Design the right half of a pipe crawler's sealed hull, 150 a year. Datum: middle of the front axle; y rearward, z up, "out" from the seam with the left half.
- Wheel cans at y 0 and 300: 75 mm spigots, flanges 21 out, M4 on an 88 mm circle, 35 degrees off level.
- Battery 99 x 147 x 34, centred at y 142; above it a drive unit 101.4 wide, with shafts 10.5 out at z 0.
- Arm base: deck z 69, M4 31 out, y 80 and 190.
- Tail bracket: y 360, M5 13 out, z -22 and 29.
- Nose: y -42, M3 13.5 out, z 55.5 and -19.5; 10 mm contact 8.5 out, z 34.
- Deck: M12 x 1 sockets 11 out, y 304 and 324; 10 mm contact 10 out, y 86.
- Tail gland: M8 x 1, 14.5 out, z 46.5.

All leads leave here. Lifting feet in the seam, y 15 and 344, pull 660 N each. Depth 50 m, pipes from 200 mm.

Water at 0.5 MPa and a crowded inside ask for a stiff shell with accurate seats, so it is milled from 6061 billet, inside and seal groove first.

The ends are 21 mm deep, which brings the can flanges to their places. Between the wheels the half swells to 60 mm. The drive pocket is 51 mm deep there and leaves a 9 mm side wall; its ceiling steps down under the sloping shoulder.

The floor is 6 mm thick, and 4.95 mm at its chamfered outer corner. Taken as a 51 mm cantilever it sees 3 × 0.5 × (51/4.95)² = 159 MPa there, against a yield of about 276.

The seam groove is 1.15 mm deep for a 1.5 mm O-ring, a squeeze of 23%. Nine M4 threads lie outside the seal, and three of them also hold the lifting feet. The shafts' tunnel is 17 mm deep and opens into the can seats, so no thin skin is left between them. Since every lead passes this half, the other can be a lid.

The part in build123d (millimetres):

```python
"""Hull right."""

import math
from build123d import *

WHEELBASE = 300
NOSE_Y, TAIL_Y, HULL_TOP, HULL_BOTTOM, HULL_END_X = -42, 360, 69, -45, 21
BELLY_Y, BELLY_X, DECK_X = (61, 239), 60, 35
BELLY_BREAK = 0.5  # round the belly's ends, where a hand carries it
NOSE_BLEND, SHOULDER_SLOT_X = 3, 49
SHOULDER_SLOT = [(BELLY_Y[1] + 5, 33), (205, 33, 6), (188, 44), (BELLY_Y[1] + 5, 44)]
BELLY_BOTTOM = -53
HULL_SIDE = [(NOSE_Y, -27, 4), (-26, HULL_BOTTOM, 4), (BELLY_Y[0] - 16, HULL_BOTTOM, 12), (BELLY_Y[0], BELLY_BOTTOM), (BELLY_Y[1], BELLY_BOTTOM), (BELLY_Y[1] + 16, HULL_BOTTOM, 12),
             (TAIL_Y, HULL_BOTTOM, 6), (TAIL_Y, HULL_TOP, 6), (-30, HULL_TOP, 4), (NOSE_Y, 62, 4)]
BELLY = [(0, BELLY_BOTTOM), (BELLY_X - 8, BELLY_BOTTOM), (BELLY_X, BELLY_BOTTOM + 8), (BELLY_X, 25), (DECK_X, 60), (DECK_X, HULL_TOP), (0, HULL_TOP)]
BAY_Y, BAY_FLOOR, BAY_R, WIDE_BAY_END, BATTERY_BAY_END = (64, 236), BELLY_BOTTOM + 6, 8.5, 208, 224
BAY_STEPS = [(27, 63), (34, 52), (41, 44.5), (45, 39), (51, 29)]  # depth from the seam and ceiling
LOFT_Y, LOFT_Z, LOFT_X = (-14, 338), (30, 53), 15  # module pockets over the axles
TUNNEL_X, TUNNEL_Z = 17, 7.5  # way for the drive shafts, open into the barriers' seats
SEAM_SEAL = [(-39, -42, 39), (17, -42, 10), (42, -22, 8), (65, BAY_FLOOR - 3, 10), (235, BAY_FLOOR - 3, 10), (258, -22, 8), (283, -42, 10), (318, -42, 10),
             (357, -18, 8), (357, 56, 14), (242, 56, 5), (234, 66, 6), (66, 66, 6), (58, 56, 5), (-39, 56, 20)]
GROOVE_W = 2.1
GROOVE_D = 1.15
POST_Y = 15
EYE_Y = 344
SEAM_BOLT_Z, FOOT_DEPTH, FOOT_WIDTH = 63, 10, 6  # the feet of post and eye hang on hull screws in the seam
HULL_SCREWS = [(-22, 62), *[(y, SEAM_BOLT_Z) for y in (POST_Y, 42, 258, EYE_Y - 6, EYE_Y + 6)], (42, -37), (258, -37), (351, -36)]
HULL_SCREW_SEAT = 12
NOSE_Z, CLAMP_X, CLAMP_Y = 18, 13.5, 37.5  # the camera seat, on nose and carrier
SEAT_PIN_X = 15
LOCATOR_L, LOCATOR_DEPTH, LOCATOR_HOLE = 10, 5.5, 4.1  # 4 mm dowels of the camera seats and the cradle, and the holes that slip over them
CONTACT = (-8.5, 16)
CONTACT_D = 10
CONTACT_NECK = 8
SOCKET_HEAD = 4.5
DECK_SOCKETS = [(-11, 324), (-11, 304)]  # camera; lamp, beacon and arm sensor
TAIL_PORT_Z, LIFT_PORT = 46.5, (-10, 86)
RELIEF_X, GLAND_X = 10.5, -14.5  # the tether's gland stands further out, so that its lead passes the raised plug
LEAD_IN = 0.8
BLOCK_FIT, DOWEL_SLIP = 0.05, 4.05  # the room above, below, ahead of and behind each block; the hull's holes for the motor plate's 4 mm dowels
PLATE_BAY, CRADLE_BAY = BAY_STEPS[3][0], BAY_STEPS[4][0]
PLATE_Y = 212
PLATE_T = 7
PLATE_FOOT = -11
DOWEL_Z = (-4, 22)
BLOCK_Y = 41.5
BLOCK_L = 12
FRONT_BLOCK_L = 32
BLOCK_X = 18
BLOCK_Z = 14
REAR_BLOCKS_Y = (WHEELBASE - BLOCK_Y - BLOCK_L, WHEELBASE + BLOCK_Y)  # one on each side of the rear pinions
CRADLE_Y = 123
CRADLE_T = 8
CRADLE_PIN_Z = 3
CAN_BORE = 72
CAN_SEAT = 75
CAN_START = 17
CAN_SEAL = 77
FLANGE_BOLTS_R = 44
FLANGE_ANGLES = (35, 145, 215, 325)
TAIL_BOLTS_X = 13
TAIL_BOLTS_Z = (-22, 29)
BASE_SCREWS = [(s * 31, y) for s in (1, -1) for y in (80, 190)]
PITCH = {1.6: 0.35, 2: 0.4, 2.5: 0.45, 3: 0.5, 4: 0.7, 5: 0.8, 6: 1, 8: 1.25}
CLEAR = {1.6: 1.8, 2: 2.4, 2.5: 2.9, 3: 3.4, 4: 4.5, 5: 5.5, 6: 6.6}
DOWN = (0, 0, -1)
REAR = (0, 1, 0)
FRONT = (0, -1, 0)
RIGHT = (-1, 0, 0)
HOLES = []  # the hole table of the piece that is being built


def polar(r, angle):
    return r * math.cos(math.radians(angle)), r * math.sin(math.radians(angle))


def circle_of(r, angles, z=0):
    return [(*polar(r, a), z) for a in angles]


def xz(y):
    """The plane across the crawler at y; it faces the front."""
    return Plane.XZ.offset(-y)


def yz(x):
    return Plane.YZ.offset(x)


def outline(corners, plane=Plane.XY):
    """A polygon on a plane; a third number rounds that corner."""
    with BuildSketch() as sketch:
        Polygon(*[c[:2] for c in corners], align=None)
        for c in corners:
            if len(c) > 2 and c[2]:
                fillet(sketch.vertices().sort_by_distance((*c[:2], 0))[0], c[2])
    face = sketch.face()
    return plane * (face if face.normal_at().Z > 0 else -face)


def window(u, v, r=0, plane=Plane.XY):
    return outline([(u[0], v[0], r), (u[1], v[0], r), (u[1], v[1], r), (u[0], v[1], r)], plane)


def turn(profile, mode=Mode.ADD, plane=Plane.XY):
    """Revolves (radius, z) corners about the plane's z axis."""
    revolve(plane * outline(profile, Plane.XZ), Axis(plane.origin, plane.z_dir), mode=mode)


def band(path, width):
    """The face of a seal groove along a closed path."""
    inner, outer = sorted((Face(path.offset_2d(s * width / 2)) for s in (1, -1)), key=lambda f: f.area)
    return Face(outer.outer_wire(), [inner.outer_wire()])


def hole(kind, places, way, profile, **sizes):
    cutter = Solid.revolve(outline(profile, Plane.XZ), 360, Axis.Z)
    add([Plane(at, z_dir=way) * cutter for at in places], mode=Mode.SUBTRACT)
    HOLES.extend(dict(kind=kind, at=tuple(at), way=tuple(way), **sizes) for at in places)


def drill(places, way, d, depth, point=False, angle=140):
    """Drilled holes; a blind one ends in the drill's point."""
    tip = point * d * round(0.5 / math.tan(math.radians(angle / 2)), 2)
    hole("drill", places, way, [(0, 0), (d / 2, 0), (d / 2, depth), (0, depth + tip)], d=d, depth=depth, blind=point)


def ream(places, way, d, depth, blind=False):
    """H7 holes; a blind one is drilled a little deeper."""
    end = [(d / 2 - 0.1, depth), (d / 2 - 0.1, depth + 1), (0, depth + 1 + 0.18 * d)] if blind else [(0, depth)]
    hole("ream", places, way, [(0, 0), (d / 2, 0), (d / 2, depth), *end], d=d, depth=depth, blind=blind)


def seat(places, way, d, depth):
    """Bored H7 seats with a flat floor."""
    hole("bore", places, way, [(0, 0), (d / 2, 0), (d / 2, depth), (0, depth)], d=d, depth=depth)


def spotface(places, way, d, depth):
    hole("flat", places, way, [(0, 0), (d / 2, 0), (d / 2, depth), (0, depth)], d=d, depth=depth)


def tap(places, way, d, depth, blind=True, pitch=None):
    pitch = pitch or PITCH[d]
    core, drilled = (d - pitch) / 2, depth + 2 * pitch
    end = [(core, depth), (core, drilled), (0, drilled + 0.36 * core)] if blind else [(0, depth)]
    hole("tap", places, way, [(0, 0), (d / 2, 0), (d / 2, depth), *end], d=d, depth=depth, blind=blind, pitch=pitch)


def sink(places, way, d):
    """A 90 degree countersink or lead-in, d across at the face."""
    hole("sink", places, way, [(0, 0), (d / 2, 0), (0, d / 2)], d=d, depth=d / 2)


def slip_hole(places, way):
    """Goes over the free end of a locating dowel."""
    drill(places, way, LOCATOR_HOLE, LOCATOR_L - LOCATOR_DEPTH + 0.5, point=True)
    sink(places, way, LOCATOR_HOLE + LEAD_IN)


def ring_groove(plane, bore, width, depth):
    """A face groove whose inner wall backs the O-ring against the water."""
    turn([(bore / 2, 0), (bore / 2 + width, 0), (bore / 2 + width, -depth), (bore / 2, -depth)], Mode.SUBTRACT, plane)


def nose_edge(x):
    """The nose's upper edge; the line turns away from the hull at both ends."""
    with BuildLine() as edge:
        FilletPolyline(*[(x, y, z) for y, z, *_ in ((NOSE_Y - 8, 36), (NOSE_Y, 48), HULL_SIDE[-1], HULL_SIDE[-2], (4, HULL_TOP), (16, HULL_TOP + 8))], radius=HULL_SIDE[-1][2])
    return edge.wire()


def nose_blend(s):
    path, r = nose_edge(s * (HULL_END_X + 0.02)), NOSE_BLEND
    outward = (path % 0).cross(Vector(RIGHT))
    corner = outline([(0.02, 0, r), (0.02, -r - 0.5), (1, -r - 0.5), (1, 1), (-r - 0.5, 1), (-r - 0.5, 0)], Plane(path @ 0, outward, outward.cross(Vector(s, 0, 0))))
    with BuildPart() as blend:
        sweep(corner, path)
    return blend.part


def seam_path():
    return outline(SEAM_SEAL, yz(0)).outer_wire()


def front_block_side(play, y=0):
    """The block's head keys it in the hull against the pinions' thrust."""
    head, tail = BLOCK_Z - play, 10 - play
    upper = [(y - BLOCK_FIT + play, head, 3.3), (y + 10 - play, head, 4.2), (y + 14 - play, tail, 4.2), (y + FRONT_BLOCK_L, tail, 1)]
    return outline(upper + [(u, -v, r) for u, v, r in reversed(upper)], yz(0))


s = -1

out, inward = (s, 0, 0), (-s, 0, 0)
with BuildPart() as belly:
    extrude(outline([(s * x, z) for x, z in BELLY], xz(BELLY_Y[1])), BELLY_Y[1] - BELLY_Y[0])
    chamfer(belly.edges().filter_by(Axis.Y, reverse=True).filter_by(lambda edge: s * edge.center().X > 1), BELLY_BREAK)
with BuildPart() as half:
    extrude(outline(HULL_SIDE, yz(0)), s * HULL_END_X)
    add(nose_blend(s), mode=Mode.SUBTRACT)
    add(belly.part)
    extrude(outline(SHOULDER_SLOT, yz(s * SHOULDER_SLOT_X)), BELLY_X, dir=out, mode=Mode.SUBTRACT)
    for depth, ceiling in BAY_STEPS:
        end = WIDE_BAY_END if depth > PLATE_BAY else BAY_Y[1]
        extrude(window((BAY_Y[0], end), (BAY_FLOOR, ceiling), BAY_R, yz(0)), s * depth, mode=Mode.SUBTRACT)
    extrude(window((BAY_Y[0], BATTERY_BAY_END), (BAY_FLOOR, PLATE_FOOT + 3), BAY_R, yz(0)), s * BAY_STEPS[-1][0], mode=Mode.SUBTRACT)
    extrude(window(LOFT_Y, LOFT_Z, 4.5, yz(0)), s * LOFT_X, mode=Mode.SUBTRACT)
    extrude(window((0, WHEELBASE + BLOCK_Y + 1), (-TUNNEL_Z, TUNNEL_Z), 0, yz(0)), s * TUNNEL_X, mode=Mode.SUBTRACT)
    extrude(front_block_side(0, BLOCK_Y), BLOCK_X, dir=out, mode=Mode.SUBTRACT)
    for y in REAR_BLOCKS_Y:
        extrude(window((y - BLOCK_FIT, y + BLOCK_L + BLOCK_FIT), (-BLOCK_Z, BLOCK_Z), 3.2, yz(0)), s * BLOCK_X, mode=Mode.SUBTRACT)
    for axle in (0, WHEELBASE):
        extrude(window((axle + BLOCK_Y - 1.5, axle + BLOCK_Y + 5), (-6, 6), 2.2, yz(0)), s * BLOCK_X, mode=Mode.SUBTRACT)  # thrust washer
        face = [(s * HULL_END_X, axle, 0)]
        spotface(face, inward, CAN_BORE, HULL_END_X)
        seat(face, inward, CAN_SEAT, HULL_END_X - CAN_START + 0.3)
        ring_groove(Plane(face[0], z_dir=out), CAN_SEAL, GROOVE_W, GROOVE_D)  # the barrier's flange closes on it
        tap([(s * HULL_END_X, axle + y, z) for y, z, _ in circle_of(FLANGE_BOLTS_R, FLANGE_ANGLES)], inward, 4, 9)
    for y, reach in ((POST_Y, 5.1), (EYE_Y, 11.1)):
        extrude(window((y - reach, y + reach), (HULL_TOP - FOOT_DEPTH - 0.5, HULL_TOP + 5), 2.2, yz(0)), s * (FOOT_WIDTH / 2 + 0.05), mode=Mode.SUBTRACT)
    dowels = [(s * PLATE_BAY, PLATE_Y + PLATE_T / 2, z) for z in DOWEL_Z]
    ream(dowels, out, DOWEL_SLIP, 6.5, blind=True)
    sink(dowels, out, DOWEL_SLIP + LEAD_IN)
    slip_hole([(s * CRADLE_BAY, CRADLE_Y + CRADLE_T / 2, CRADLE_PIN_Z)], out)
    if s < 0:
        extrude(band(seam_path(), GROOVE_W), GROOVE_D, dir=out, mode=Mode.SUBTRACT)
        tap([(0, y, z) for y, z in HULL_SCREWS], out, 4, 14.5)
        nose = [(CONTACT[0], NOSE_Y, NOSE_Z + CONTACT[1])]
        drill(nose, REAR, CONTACT_NECK + 0.1, LOFT_Y[0] - NOSE_Y + 4)
        drill(nose, REAR, CONTACT_D + 0.1, SOCKET_HEAD, point=True, angle=118)
        drill([(*LIFT_PORT, HULL_TOP)], DOWN, CONTACT_NECK + 0.1, HULL_TOP - BAY_STEPS[0][1])
        drill([(*LIFT_PORT, HULL_TOP)], DOWN, CONTACT_D + 0.1, SOCKET_HEAD, point=True, angle=118)
        tap([(x, y, HULL_TOP) for x, y in DECK_SOCKETS], DOWN, 12, 9, pitch=1)
        drill([(x, y, HULL_TOP) for x, y in DECK_SOCKETS], DOWN, 7.5, HULL_TOP - LOFT_Z[1])
    else:
        drill([(0, y, z) for y, z in HULL_SCREWS], out, CLEAR[4], HULL_END_X)
        spotface([(HULL_END_X, y, z) for y, z in HULL_SCREWS], inward, 7.5, HULL_END_X - HULL_SCREW_SEAT)
        ream([(SEAT_PIN_X, NOSE_Y, NOSE_Z)], REAR, 4, LOCATOR_DEPTH, blind=True)
    port = [(RELIEF_X if s > 0 else GLAND_X, TAIL_Y, TAIL_PORT_Z)]  # relief valve on the left, tether gland on the right
    tap(port, FRONT, 8, 8, pitch=1)
    drill(port, FRONT, 7, TAIL_Y - LOFT_Y[1] + 3, point=s < 0, angle=118)
    tap([(x, y, HULL_TOP) for x, y in BASE_SCREWS if x * s > 0], DOWN, 4, 9)
    tap([(s * CLAMP_X, NOSE_Y, NOSE_Z + k * CLAMP_Y) for k in (1, -1)], REAR, 3, 6.5)
    tap([(s * TAIL_BOLTS_X, TAIL_Y, z) for z in TAIL_BOLTS_Z], FRONT, 5, 13.5)

result = half.part
```
